Two metal leaves in a prosthetic foot open like a jaw toward the heel. Fill part of that jaw with something firm that passes about 880 N, half of the heel-strike load, from the lower leaf to the upper one and still gives a little.

With x from the back of the heel and z from the sole, the upper leaf's underside runs from z 40 at x 19 to z 33 at x 37. The lower leaf's top rises from z 13 to z 22 over the same stretch. The lower leaf is 42 mm wide and split down the middle behind x 34. A bumper, 32 mm across and centred near x 39, stands on the upper leaf; load should reach it directly. Water gets in. Yearly need: 1,000.

A firm rubber block does this without a fastener through either leaf. It is pressed in natural rubber of 90 Shore A, in a mould that parts at one flank, so its side profile is the same across the width.

It stands from x 19 to x 36, largely below the bumper, so the load passes almost straight up instead of bending the upper leaf. Top and bottom copy the two leaves, which makes it about 27 mm high at the back and 12 mm at the front.

The block is 30 mm wide on a 42 mm leaf, which leaves room at the sides. Over its waist, 15 × 30 = 450 mm², 880 N is only 2.0 MPa. Front and rear faces are hollow, by 0.3 and 1.1 mm between their edges, since rubber keeps its volume and must bulge somewhere when squeezed; the jaw is open ahead of the block and behind it, so a larger bulge has room too. The bottom gives a broad face for glue on the lower leaf.

CAD program (CadQuery, mm):

```python
"""Heel wedge. Firm block between the rear ends of the toe spring (the upper leaf) and the heel spring (the lower leaf), which leads half of the heel's load straight to the bumper.
x runs from the back of the heel, z from the sole; y = 0 is the middle of the lower leaf."""

import math
import cadquery as cq

SEAT_X, SEAT_Z, SLOPE = 64, 31, 15  # a point on the toe spring's top face, and the face's fall toward the toes
TAIL_X, TAIL_T = 16, 3
TOE_SPRING_T = 6.3
HEEL_CREST_AT = -15  # along the slope
HEEL_TOP = [(7, 13.1, 0), (22, 12, 22)]  # x, z, radius
HEEL_UNDER = [(7, 10.8, 0), (24, 9, 25)]
WEDGE_X, WEDGE_L, WEDGE_W, WEDGE_WAIST = 19, 18, 30, 1.5


def on_slope(along, under=0):
    """x, z of a place along the toe spring's slope, so far under its top face."""
    a = math.radians(SLOPE)
    return (SEAT_X + along * math.cos(a) - under * math.sin(a),
            SEAT_Z - along * math.sin(a) - under * math.cos(a))


def slope_z(x, under=0):
    a = math.radians(SLOPE)
    return SEAT_Z - (x - SEAT_X) * math.tan(a) - under / math.cos(a)


back, front = WEDGE_X, WEDGE_X + WEDGE_L
low, high = HEEL_UNDER[0][1], slope_z(front, TAIL_T / 2)
back_high = slope_z(back, TAIL_T / 2)

# the room between the leaves, which closes at the heel spring's crest
(end_x, end_z, _), (bend_x, bend_z, bend_r) = HEEL_TOP
gap = (
    cq.Workplane("XZ")
    .polyline([
        (end_x, end_z),
        (bend_x, bend_z),
        on_slope(HEEL_CREST_AT, TOE_SPRING_T),
        (TAIL_X, slope_z(TAIL_X, TAIL_T)),
    ])
    .close()
    .extrude(WEDGE_W / 2, both=True)
    .edges("|Y")
    .edges(cq.selectors.NearestToPointSelector((bend_x, 0, bend_z)))
    .fillet(bend_r)
)

# the block, with a waist at the front and back
wedge = (
    cq.Workplane("XZ")
    .moveTo(back, low)
    .lineTo(front, low)
    .threePointArc((front - WEDGE_WAIST, (low + high) / 2), (front, high))
    .lineTo(back, back_high)
    .threePointArc((back + WEDGE_WAIST, (low + back_high) / 2), (back, low))
    .close()
    .extrude(WEDGE_W / 2, both=True)
    .intersect(gap)
)

result = wedge
```
